A customer's sensor sits in a recess in the front of a robot's black cover. This part forms the recess's sides and back, and hides the inside of the robot.

Datum: x from the middle, y from the wheel axis (front negative); mm.

- Cover wall: 2 mm aluminium, outer face at y = -221, with a full-height gap 60 wide.
- Cover lid above: a cut-out 60 wide, reaching back to y = -158, with 2 mm inner corners.
- Floor below: 38 under the lid.
- A lidar opening in the lid begins at y = -151.
- It becomes one unit with wall and lid, painted with them.
- No load but handling; 200 a year.

One folded U replaces three plates and saves two corner seams in a place too narrow to dress well. It is laser-cut from 2 mm 5052, like the cover it is welded to.

The inside is 60 mm wide and the back's front face lies at y = -158, so sides and back run flush with the lid's cut-out. The inside bend radius is 2 mm, to follow the cut-out's corners. The strip is 38 mm high and fills the space from floor to lid.

The ends stop at y = -219, against the back of the cover wall. From the front one sees the wall's cut edge running straight into the liner, and the joint can be welded from behind. The back's rear face, at y = -156, stays 5 mm clear of the lidar's opening.

The part in build123d (millimetres):

```python
"""Notch liner. Here y = 0 is the front face of its back, 158 ahead of the wheel axis, and z = 0 is the floor."""

from build123d import *

SKIN_T = 2  # welded 5052 sheet
SHELL_TOP = 170
MID = 442
MID_TOP = 210
NOTCH_W = 60
NOTCH_BACK = -158
SHEET_BEND_R = 2


def strip(line, t, r):
    """The section of a folded sheet, from the corners of its middle line."""
    with BuildSketch(mode=Mode.PRIVATE) as section:
        with BuildLine():
            FilletPolyline(*line, radius=r + t / 2)
        trace(line_width=t)
    return section.sketch


MID_WALL_H = MID_TOP - SKIN_T - SHELL_TOP

side, back, front = (NOTCH_W + SKIN_T) / 2, SKIN_T / 2, SKIN_T - MID / 2 - NOTCH_BACK
with BuildPart() as piece:
    extrude(strip([(-side, front), (-side, back), (side, back), (side, front)], SKIN_T, SHEET_BEND_R), amount=MID_WALL_H, dir=(0, 0, 1))

result = piece.part
```
